Four hexagonal standoffs pass up through a drone's plastic cover to carry a flat plate above it. Water dripping from a mine roof must not run down them into the electronics.

- The standoff is 5.5 mm across flats and passes a 7.5 mm hole.
- Round the hole, the cover has a recess 14.5 mm across and 0.5 mm deep.
- The plate's underside lies 1.0 mm above the recess floor once it is screwed down.
- The seal must not hold the plate off its standoffs.
- Service is from -10 to 45 °C, and the plate comes off for repairs.
- The yearly need is 600.

The gap is fixed by the standoffs, so the seal has to be soft and thicker than the gap. Closed-cell foam of 1.5 mm is squeezed by a third to 1.0 mm. It fills the space without lifting the plate, and closed cells don't soak up water.

The washer is 14 mm across, which leaves 0.25 mm all round in the recess. That keeps it in place while the plate is lowered. Round the 7.5 mm hole it has a land 3.25 mm wide.

Its own hole is 6 mm. The hexagon measures 6.35 mm over its corners, so the foam stretches over them and grips the standoff there. At the middle of each flat up to 0.25 mm can stay open. The water is kept out by the foam's faces, squeezed between plate and recess, and not by its hole.

A plain flat ring is laser-cut from sheet and needs no die.

The part in CadQuery (millimetres):

```python
"""Standoff seal. Foam between shell and adapter plate"""

import cadquery as cq

WASHER_D = 14
GASKET_T = 1.5

outer = WASHER_D
inner = 6
height = GASKET_T

result = cq.Workplane("XY").circle(outer / 2).circle(inner / 2).extrude(height)
```
